This is the holed half of a watch band, the part that goes through the buckle. Lengths are along the band from the bar at the case.

- The bar is 1.5 mm thick, between lugs 20 mm apart. The band must stay on it when pulled tight with 20 N.
- The buckle's tongue is 1.2 mm wide and 1.6 mm high.
- The wearer needs at least 30 mm of adjustment.
- Two keepers hold the tail. The farther one ends 22 mm past the buckle's bar, and the tail must reach through it at the loosest setting. They leave 2.2 mm of height.
- A padded cover takes up the first 49 mm of the outer side.
- Skin, sweat and daily bending; supple, and pleasant to wear.
- 50,000 a year.

Leather is supple and kind to the skin. One strip, 1 mm thick and 19.8 mm wide, runs up the inside, round the bar and back down the outside, so the eye has no joint to pull open. The eye is 2 mm inside, for the 1.5 mm bar. The two plies make about 2.05 mm, which passes the keepers.

Seven holes at 6 mm give 36 mm of adjustment. They lie from 56 to 92 mm, clear of the cover. The tip is at 118 mm, so 26 mm of tail remains past the loosest hole and reaches through both keepers. The last 12 mm narrow to a point for threading.

Each hole is a slot, 3 mm along the band and 1.6 mm across, because the tongue comes through at a slant. Between slots 3 mm of leather remains. A 20 N pull shears it on two planes, 12 mm² in all: 1.7 MPa.

The strip is die-cut, with holes and tip in both plies, then folded and cemented.

The part in CadQuery (millimetres):

```python
"""Long strap, bent as worn and drawn in side view, with its width along z.

The origin is the free end of the inner ply. Distances run from there along the strip's centre line, up the inside,
round the bar and back down the outside, so the brief's zero, at the bar, lies at 119.8.
"""

import math
import cadquery as cq

O = cq.Vector(0, 0)


def polar(r, angle, about=O):
    a = math.radians(angle)
    return about + cq.Vector(r * math.cos(a), r * math.sin(a))


def heading(a, b):
    return math.degrees(math.atan2(b.y - a.y, b.x - a.x))


def meet(a, ra, b, rb, side):
    """The point ra from a and rb from b, to the left (1) or right (-1) of the way from a to b."""
    d = (b - a).Length
    return polar(ra, heading(a, b) + side * math.degrees(math.acos((ra**2 + d**2 - rb**2) / (2 * ra * d))), a)


PLAY = 0.05
BAR_Y = 22.4
BAR_Z = -3
STRAP_W, STRAP_T, LOOP_R, EYE_R, TUCK_R = 19.8, 1, 25, 1.5, 3
SHORT_LEAN, LONG_LEAN = 30, 12  # how steeply each half leaves its bar
SHORT_RUN = 14
TAIL_ANGLE = 36
TIP_L = 12
HOLES, HOLE_PITCH, HOLE_L, HOLE_W = 7, 6, 3, 1.6
COVER_ANGLE = 110
TONGUE_HOLE = 1


def loop_centre(lean):
    return polar(LOOP_R - EYE_R, -90 - lean, cq.Vector(BAR_Y, BAR_Z))


def run(rows):
    return sum(r[0] * math.radians(abs(r[1])) if isinstance(r, tuple) else r for r in rows)


LAYER = STRAP_T + PLAY
SHORT_CENTRE, LONG_CENTRE = loop_centre(SHORT_LEAN), loop_centre(LONG_LEAN)
TUCK = meet(cq.Vector(0, LOOP_R - EYE_R), EYE_R + TUCK_R, O, LOOP_R - LAYER - TUCK_R, 1)
EYE_ANGLE = 270 + heading(cq.Vector(0, LOOP_R - EYE_R), TUCK)
CLOSING = 180 - LONG_LEAN - COVER_ANGLE
CLOSING_R = LOOP_R - (SHORT_CENTRE.y - LONG_CENTRE.y - 2 * LAYER) / (1 - math.cos(math.radians(CLOSING)))
LONG_RUN = SHORT_CENTRE.x + LONG_CENTRE.x + (LOOP_R - CLOSING_R) * math.sin(math.radians(CLOSING))
FOLD = [(TUCK_R, EYE_ANGLE - 90 - heading(O, TUCK)), (EYE_R, -EYE_ANGLE)]
LONG_INNER = [(LOOP_R + LAYER, TAIL_ANGLE), LONG_RUN, (CLOSING_R - LAYER, CLOSING), (LOOP_R - LAYER, heading(O, TUCK) - 90 + COVER_ANGLE)]
LONG_OUTER = [(LOOP_R, -COVER_ANGLE), (CLOSING_R, -CLOSING), LONG_RUN, (LOOP_R + 2 * LAYER, -TAIL_ANGLE)]
LONG_PATH = LONG_INNER + FOLD + LONG_OUTER
HOLES_AT = [run(LONG_PATH[:-1]) - SHORT_RUN - TONGUE_HOLE + HOLE_PITCH * (1 - k) for k in range(HOLES)]
TIP = [(-TIP_L / 2, STRAP_W / 2), (TIP_L / 6, STRAP_W / 3), (TIP_L / 2, 0)]


def centre_line(rows, at):
    """The place and heading at a distance along the centre line."""
    place, way = O, 0
    for row in rows:
        length = run([row])
        step = min(at, length)
        if isinstance(row, tuple):
            r, turn = row
            side = math.copysign(90, turn)
            centre = polar(r, way + side, place)
            way += turn * step / length
            place = polar(r, way - side, centre)
        else:
            place = polar(step, way, place)
        at -= step
    return place, way


def strip(rows, width, t=STRAP_T):
    def beside(at, offset):
        place, way = centre_line(rows, at)
        p = polar(offset, way + 90, place)
        return p.x, p.y

    legs = [(row, run(rows[:i]), run(rows[:i + 1])) for i, row in enumerate(rows)]
    back = [(row, b, a) for row, a, b in reversed(legs)]

    # up the left side of the centre line, then back down the right
    outline = cq.Workplane("XY").moveTo(*beside(0, t / 2))
    for side, offset in ((legs, t / 2), (back, -t / 2)):
        if side is back:
            outline = outline.lineTo(*beside(run(rows), offset))
        for row, a, b in side:
            if isinstance(row, tuple):
                outline = outline.threePointArc(beside((a + b) / 2, offset), beside(b, offset))
            else:
                outline = outline.lineTo(*beside(b, offset))
    return outline.close().extrude(width / 2, both=True)


def across(rows, at):
    """The plane of the leather at a distance along its centre line."""
    place, way = centre_line(rows, at)
    return cq.Plane(origin=place, xDir=polar(1, way), normal=polar(1, way + 90))


strap = strip(LONG_PATH, STRAP_W)

for at in HOLES_AT:
    strap = strap.cut(
        cq.Workplane(across(LONG_PATH, at)).slot2D(HOLE_L, HOLE_W).extrude(2 * STRAP_T, both=True)
    )

tip_waste = (
    cq.Workplane(across(LONG_PATH, run(LONG_PATH) - TIP_L / 2))
    .moveTo(*TIP[0])
    .threePointArc(TIP[1], TIP[2])
    .threePointArc((TIP[1][0], -TIP[1][1]), (TIP[0][0], -TIP[0][1]))
    .lineTo(-TIP_L / 2, -STRAP_W)
    .lineTo(TIP_L, -STRAP_W)
    .lineTo(TIP_L, STRAP_W)
    .lineTo(-TIP_L / 2, STRAP_W)
    .close()
    .extrude(3 * STRAP_T, both=True)
)
strap = strap.cut(tip_waste)

result = strap
```
